- Closes the lift-out dust bin of a robot vacuum. The owner carries the bin by this part and takes it off to empty the dust.
- Datum: middle of the bin's rear edge, at the top of the squeezed gasket; x forward, z up.
- Bin outline: x 0 to 65 for y −76 to 76, and on to x 92.5 for y −76 to 22; corners of 6.
- Gasket: foam, 1.5 thick, glued under this part. A narrow bead on the rim presses 0.5 into it and pushes back with about 10 N in all.
- Catches: on each side wall a barb, 7.4 wide, at x 32.5, hooks downward at z −13.65. It reaches from y 74.0 to 75.2 in a notch 14.6 wide. Below z −17.2 a finger scoop, 22 wide, opens behind.
- Handle: half ring, 60 across, hubs 4 thick, on two 2 mm pins; folds flat.
- Room: z up to 6.8, and 0.6 round the outline. The filter fills x 6 to 17; its pull tab reaches x 25.
- 100,000 a year.

The level of dust should show, so this is clear ABS, injection moulded. The plate follows the bin's outline and is 1.8 mm thick. Alone it would bow between the catches and leak, so two ribs, 9 mm deep, run across it at x 28.5 and 58.5, ahead of the filter.

Each side has a hanging loop, 14 mm wide and 1.6 mm thick, with an 8 mm window that snaps over the barb. It must spring out 0.8 mm at 13.7 mm from its root: 3 × 1.6 × 0.8/(2 × 13.7²) = 1.0 % strain, which suits repeated use if the root is rounded. In a sharp corner under the plate, on the side that is stretched, the strain would rise to two or three times as much, and clear ABS would crack in time. So this corner has a radius of 0.5 mm, 0.3 of the loop's thickness, which keeps the rise to about 1.5 times: 1.5 × 1.0 = 1.5 %, well below the 3 % or more at which clear ABS yields. The radius needs room: the gasket's designer is asked to cut the foam's edge back 0.5 mm beside each loop, from y 74.2 to 73.7. The bead reaches only to y 73.0 there, and still lies wholly under the foam. The loop runs on below the window and ends in front of the scoop, so a fingertip can pull it outward. It stays within the bin's outline.

Two ears hold the handle's pins just outside its hubs, 3.85 mm above the gasket, so the folded handle lies on the plate. The ears stay below the 6.8 mm limit. Two slides form the windows and pin holes.

The part in CadQuery (millimetres):

```python
"""Bin cover. x forward, y left, z up; the origin is the robot's, on the floor between its wheels. The brief's datum lies at (BIN_REAR, 0, BIN_TOP)."""

import math
import cadquery as cq

THIN = 1.8  # small mouldings
LEAN = 0.6  # draft of hidden walls, ribs and bosses
SIDES = (1, -1)  # left, right
PIN = 2
TOP = 76
BIN_REAR = -68.5
BIN_FRONT = -3.5
BIN_NOSE = 24
BIN_Y = 76
BIN_NOSE_Y = 22
BIN_TOP = 66.7
CATCH_X = -36
CATCH_W = 14
CATCH_Z = 53
CATCH_T = 1.5
LOOP_ROOT_R = 0.5  # rounds the stretched corner between loop and plate
CATCH_NOTCH = 1.8
BARB_W = 7.4
CATCH_TAB_Z = 42
COVER_RIBS = (-40, -10)
HANDLE_X = -36
HANDLE_Z = BIN_TOP + THIN + 2.05
HANDLE_R = 30

BIN_PLAN = [(BIN_REAR, -BIN_Y), (BIN_NOSE, -BIN_Y), (BIN_NOSE, BIN_NOSE_Y), (BIN_FRONT, BIN_NOSE_Y), (BIN_FRONT, BIN_Y), (BIN_REAR, BIN_Y)]
CATCH_Y = BIN_Y - CATCH_NOTCH + 0.2  # inner face of the cover's two loops


def make_loops():
    y0, y1 = CATCH_Y - 0.1, BIN_Y + 1
    return (
        cq.Workplane("YX", origin=(CATCH_X, 0, BIN_TOP))
        .pushPoints([(s * (y0 + y1) / 2, 0) for s in SIDES])
        .rect(y1 - y0, CATCH_W)
        .extrude(BIN_TOP - CATCH_TAB_Z, taper=LEAN)
        .intersect(cq.Workplane(origin=(CATCH_X, 0, 0)).box(2 * CATCH_W, 2 * (CATCH_Y + CATCH_T), 2 * TOP))
    )


def make_loop_roots():
    """Rounds the corner between the plate's underside and a loop's inner face; the hollow is sunk 0.01 into both, so that it cuts them cleanly."""
    r, y = LOOP_ROOT_R, CATCH_Y - 0.1
    hollows = (
        cq.Workplane("YZ", origin=(CATCH_X, 0, 0))
        .pushPoints([(s * (y - r + 0.01), BIN_TOP - r + 0.01) for s in SIDES])
        .circle(r)
        .extrude(CATCH_W / 2 + 1, both=True)
    )
    return (
        cq.Workplane("YX", origin=(CATCH_X, 0, BIN_TOP))
        .pushPoints([(s * y, 0) for s in SIDES])
        .rect(2 * r, CATCH_W)
        .extrude(r, taper=LEAN)
        .cut(hollows)
    )


HANDLE_EAR = 3.4


def make_ears():
    """Two ears for the handle's pin, their flanks tangent to the round top."""
    r, root_r, root_z = 2.1, 3.6, BIN_TOP - 3
    slope = math.asin((root_r - r) / (HANDLE_Z - root_z))
    x0, z0 = root_r * math.cos(slope), root_z + root_r * math.sin(slope)
    x1, z1 = r * math.cos(slope), HANDLE_Z + r * math.sin(slope)
    z = BIN_TOP + THIN - 0.5
    walls = (
        cq.Workplane(origin=(HANDLE_X, 0, z))
        .pushPoints([(0, s * (HANDLE_R + 0.2 + HANDLE_EAR / 2)) for s in SIDES])
        .rect(20, HANDLE_EAR)
        .extrude(80 - z, taper=LEAN)
    )
    return (
        cq.Workplane("XZ", origin=(HANDLE_X, 0, 0))
        .moveTo(x0, z0)
        .lineTo(x1, z1)
        .threePointArc((0, HANDLE_Z + r), (-x1, z1))
        .lineTo(-x0, z0)
        .close()
        .extrude(HANDLE_R + 5, both=True)
        .intersect(walls)
    )


def make_bin_cover():
    cover = cq.Workplane(origin=(0, 0, BIN_TOP)).polyline(BIN_PLAN).close().extrude(THIN).edges("|Z").fillet(6)
    for x in COVER_RIBS:  # keep it flat on its gasket
        cover = cover.union(cq.Workplane("YX", origin=(x, 0, BIN_TOP)).rect(2 * (BIN_Y - 7), 1.4).extrude(9, taper=LEAN))
    cover = cover.union(make_loops()).union(make_loop_roots()).union(make_ears())

    pin = cq.Workplane("XZ", origin=(HANDLE_X, 0, HANDLE_Z)).circle(PIN / 2).extrude(45, both=True)
    loop_windows = cq.Workplane(origin=(CATCH_X, 0, CATCH_Z)).box(BARB_W + 0.6, 2 * (BIN_Y + 1), 3.6, centered=(True, True, False))
    return cover.cut(pin).cut(loop_windows)


result = make_bin_cover()
```
